Sand and metal splashes must be kept out of the roller window in the side of a manipulator's head. Coordinates: x rearward from the slewing axis, z up from the floor, in mm.

- Window in the side plate: x −416 to 14, z 1,473 to 1,585.
- The plate's top edge slopes from (−460, 1,625) to (255, 1,852). A strap begins at x = 252.
- M6 threads in the plate: z = 1,438 at x = −425, −280, −140, 0 and 145; also (−440, 1,595) and (190, 1,800).
- A moving crossbar passes a notch in the plate, wrapped at 24 mm radius round (−237, 1,646), (−195, 1,720) and (−265, 1,715). Do not narrow it.
- At full reach a grease nipple stands behind (−344, 1,529). It must be reachable with the window closed, through an opening that takes a 25 mm blanking grommet for a 3 mm panel.
- 50 a year.

A flat sheet closes the window, since the side plate behind it is flat too. I laser-cut it from 3 mm S235, which suits the grommet's groove. It weighs about 5 kg, so one person can hold it while putting in the screws.

The outline runs from x = −455 to 251, which leaves 1 mm to the strap. Its lower edge is level at z = 1,423 and its upper edge follows the slope of the side plate. The crossbar's notch is repeated exactly, so the sheet never becomes the tighter of the two.

Seven 6.6 mm holes match the M6 threads. One 25 mm hole lies in front of the grease nipple's place at full reach. With the arm run out and the grommet pulled, the grease gun goes straight in and the cover stays on.

The part in OpenSCAD (millimetres):

```openscad
// Far side cover, drawn flat: x runs rearward from the slewing axis, y is the height above the floor, and the thickness lies along z.

$fn = 96;
eps = 0.01;

RATIO = 7;
SHOULDER_X = 290;
SHOULDER_Z = 1570;
ARM_SHORT = 345;  // A to B
FOREARM_SHORT = 330;  // B to C
ARM_L = RATIO * ARM_SHORT;
FOREARM_L = RATIO * FOREARM_SHORT;
ARM_RISE = 19.5;  // degrees from level
FOREARM_FALL = 28.3;
RADIUS_OUT = 4200;  // column to swivel axis, where the rollers touch their buffer
HEAD_FRONT = -460;
SILL_Z = 1423;
BROW_Z = 1625;
PEAK_X = 255;
PEAK_Z = 1852;
NOTCH_AT = [[-237, 1646], [-195, 1720], [-265, 1715]];  // clears the counterweight tie by 5 at full lift and the whole overrun
NOTCH_R = 24;
STRAP_W = 76;
COVER_T = 3;
COVER_FRONT = HEAD_FRONT + 5;
COVER_REAR = SHOULDER_X - STRAP_W / 2 - 1;
COVER_PLUG_D = 25;  // in the far cover: at full reach the roller axle's nipple stands behind it
COVER_SCREWS = concat(
    [for (x = [-425, -280, -140, 0, 145]) [x, 1438]],
    [[-440, 1595], [190, 1800]]
);
SWIVEL_OFFSET = -55;
CLEAR_6 = 6.6;

function polar(r, angle) = r * [cos(angle), sin(angle)];

// Joints in the arm's plane: [x, height]
A = [SHOULDER_X, SHOULDER_Z];
B = A - polar(ARM_SHORT, -ARM_RISE);
D = A - polar(ARM_L, -ARM_RISE);
C = B - polar(FOREARM_SHORT, FOREARM_FALL);
F = D - polar(FOREARM_L, FOREARM_FALL);
SWIVEL_X = F.x + SWIVEL_OFFSET;
REACH_OUT = (-RADIUS_OUT - SWIVEL_X) / RATIO;  // travel of axle C to full reach

// Height of the side plates' sloping edge.
function brow(x) = BROW_Z + (x - HEAD_FRONT) * (PEAK_Z - BROW_Z) / (PEAK_X - HEAD_FRONT);

module holes(d, z0, z1, places) {
    for (p = places)
        translate([p.x, p.y, z0 - eps])
            cylinder(d = d, h = z1 - z0 + 2 * eps);
}

module tie_notch() {
    hull()
        for (p = NOTCH_AT)
            translate(p)
                circle(r = NOTCH_R);
}

module side_cover() {
    difference() {
        linear_extrude(height = COVER_T)
            difference() {
                polygon([
                    [COVER_FRONT, SILL_Z],
                    [COVER_REAR, SILL_Z],
                    [COVER_REAR, brow(COVER_REAR)],
                    [COVER_FRONT, brow(COVER_FRONT)]
                ]);
                tie_notch();
            }
        holes(CLEAR_6, 0, COVER_T, COVER_SCREWS);
    }
}

difference() {
    side_cover();
    holes(COVER_PLUG_D, 0, COVER_T, [[C.x + REACH_OUT, C.y]]);
}
```
